The plastic skins of a drone's wing need holding to shape 200 mm from the aircraft's centre, one place in each wing, 120 a year. The skins warm in the sun and move up to 0.7 mm along the carbon tubes inside, which don't.

Sizes in mm from the leading edge here, heights from the chord line:

- Section: chord 315, 13.5% thick, 4% camber at 40%, last 50 straight; skin 1.0 thick.
- Tubes: 33 diameter at 110 aft, 10.5 up; 14 diameter at 233 aft, 8.5 up.
- Five stringers, 2 thick, under the upper skin at 53, 88, 133, 173 and 212 aft. Their upper 4 run through the rib.
- Motor controller leads pass between 152 and 200 aft, about 8 up.
- Air load at 3 g: 25 N.

The rib must belong to the skins and not to the tubes. I bond its edge to the skins and give the tube holes 0.15 mm of play a side, so it slides as the skins grow.

With 25 N to carry, 3 mm plywood cut on the laser is enough. Five notches in the top edge, 2.3 mm wide, take the stringers and their glue.

A slot 66 × 17 mm behind the large tube passes the controller leads. A second one ahead of it saves about 2 g. The rib ends 22 mm short of the trailing edge, where only about 6 mm of depth is left between the skins.

The weak place is under the large tube: the section leaves about 1.4 mm of wood there. The bonded skin bridges it, but the rib needs care until it is glued in.

The model, in OpenSCAD:

```openscad
/* Wing rib A. Its mid-plane is x = 0; y runs aft from the leading edge at the wing's root, 2.1 mm ahead of the one here; z runs up from the chord line. */

$fn = 96;

BOND = 0.15;  // glue line
SEAM = 0.09;  // half the glue line between two shells
SLIDE = 0.15;  // a side, where a rib slides on a spar
RIB_PLY = 3;
SKIN = 1.0;
WING_ROOM = SKIN + 2 * SEAM;
ROOT_X = 128;
KINK_X = 470;
THICK = 0.135;
CAMBER = 0.04;
WING_PLAN = [[ROOT_X, 0, 318], [KINK_X, 10, 306]];  // x, leading edge, chord

// The straight rear part of a section
WEDGE_CHORD = 50;
WEDGE_HALF = 7.5;
WEDGE_MIDDLE = 5.5;
WEDGE_EDGE = 1.1;
WEDGE_REACH = 0.7;  // the room inside stops short of the trailing edge

TORQUE_TUBE = [112, 10.5, 33];  // y, z, outer diameter; wound at 45 degrees, against twisting
REAR_SPAR = [235, 8.5, 14];
STRINGER_XS = [148, 433];
STRINGER_SHARES = [0.2, 0.33, 0.5, 0.65, 0.8];
STRINGER = [2, 10];  // section
STRINGER_LAP = 4;  // how deep it lies in a rib

FOIL_SHARES = [0, 0.01, 0.04, 0.1, 0.2, 0.35, 0.52, 0.74, 1];
STEPS = [for (share = FOIL_SHARES) sqrt(share)];  // spline parameters
SPAN_STEPS = 16;  // facets between two spline points

// The row at x, on a straight line through the two given ones
function row_at(rows, x) =
    rows[0] + (rows[1] - rows[0]) * ((x - rows[0][0]) / (rows[1][0] - rows[0][0]));

// Velocities at the points of a cubic spline, from those at its two ends
function speeds(p, first, last, i = 1, c = 0) =
    i == len(p) - 1 ? [first - c * last, last] :
    let (
        h0 = STEPS[i] - STEPS[i - 1],
        h1 = STEPS[i + 1] - STEPS[i],
        d = 2 * (h0 + h1) - h1 * c,
        r = 3 * (h1 / h0 * (p[i] - p[i - 1]) + h0 / h1 * (p[i + 1] - p[i])),
        rest = speeds(p, (r - h1 * first) / d, last, i + 1, h0 / d)
    )
    concat([first - c * rest[0]], rest);

function foil_speeds(p, way, last) =
    speeds(p, [0.05, way] * (abs(p[1][1]) / STEPS[1]), last);

function spline(p, v) = [
    for (i = [0 : len(p) - 2], k = [0 : SPAN_STEPS - 1])
        let (u = k / SPAN_STEPS, w = 1 - u, h = STEPS[i + 1] - STEPS[i])
        p[i] * ((1 + 2 * u) * w * w) + p[i + 1] * (u * u * (3 - 2 * u))
            + (v[i] * (u * w * w) - v[i + 1] * (u * u * w)) * h,
    p[len(p) - 1]
];

// Height of a four-digit aerofoil's side, at a share s of the chord
function foil_height(s, way) =
    let (
        depth = 5 * THICK * (0.2969 * sqrt(s) - 0.126 * s - 0.3516 * pow(s, 2)
            + 0.2843 * pow(s, 3) - 0.1015 * pow(s, 4)),
        line = CAMBER * (s < 0.4 ? s * (0.8 - s) / 0.16 : (0.2 + s * (0.8 - s)) / 0.36)
    )
    line + way * depth;

// One side of the room inside an aerofoil: its curve to the hinge line, then the straight wedge
function foil_side(lead, chord, way, wall) =
    let (
        front = chord - WEDGE_CHORD,
        miss = WEDGE_MIDDLE + way * WEDGE_HALF - chord * foil_height(front / chord, way),
        points = [for (share = FOIL_SHARES)
            [lead + share * front,
             chord * foil_height(share * front / chord, way) + miss * pow(share, 3)]],
        n = len(points) - 1,
        edge = [lead + chord, way * WEDGE_EDGE],
        slope = (edge - points[n]) / norm(edge - points[n]),
        v = foil_speeds(points, way, slope * 2 * front),
        inner = [for (i = [0 : n])
            points[i] - wall * (i == 0 ? [-1, 0] : way * [-v[i][1], v[i][0]] / norm(v[i]))],
        inner_edge = edge - [0, way * wall]
    )
    concat(
        spline(inner, foil_speeds(inner, way, slope * 2 * front)),
        [inner[n] + (inner_edge - inner[n]) * WEDGE_REACH]
    );

// A closed aerofoil section
function foil(lead, chord, wall) =
    let (
        top = foil_side(lead, chord, 1, wall),
        bottom = foil_side(lead, chord, -1, wall)
    )
    concat(top, [for (i = [len(bottom) - 1 : -1 : 1]) bottom[i]]);

// An end of a stringer's upper edge, one glue line under the skin
function stringer_end(x, share) =
    let (
        row = row_at(WING_PLAN, x),
        side = foil_side(row[1], row[2], 1, WING_ROOM),
        y = row[1] + share * (row[2] - WEDGE_CHORD)
    )
    [x, y, min([for (k = [-1, 1]) lookup(y + k * STRINGER[0] / 2, side)])];

// The section that a rib at x fits, taken at its outboard face
module rib_outline(x, thickness)
    polygon(row_at(
        [for (row = WING_PLAN) [row[0], foil(row[1], row[2], WING_ROOM)]],
        x + thickness / 2
    )[1]);

module slot(length, height)
    hull()
        for (side = [-1, 1])
            translate([side * (length - height) / 2, 0])
                circle(d = height);

x = 200;
plan = row_at(WING_PLAN, x);
lead = plan[1];
chord = plan[2];
back = lead + chord - 22;
crossings = [for (share = STRINGER_SHARES)
    row_at([for (end = STRINGER_XS) stringer_end(end, share)], x)];

// Bonded to the skins and free on the spars, along which it slides as the skins warm and cool
rotate([90, 0, 90])
    linear_extrude(height = RIB_PLY, center = true)
        difference() {
            rib_outline(x, RIB_PLY);
            translate([back, -50])
                square(100);
            for (tube = [TORQUE_TUBE, REAR_SPAR])
                translate([tube[0], tube[1]])
                    circle(r = tube[2] / 2 + SLIDE);
            for (p = crossings)
                translate([p[1] - STRINGER[0] / 2 - BOND, p[2] - STRINGER_LAP - BOND])
                    square([STRINGER[0] + 2 * BOND, STRINGER[1]]);
            translate([175, chord * 0.03])
                slot(66, chord * 0.055);
            translate([(lead + 112) / 2, chord * 0.024])
                slot(68 - lead, chord * 0.055);
        }
```
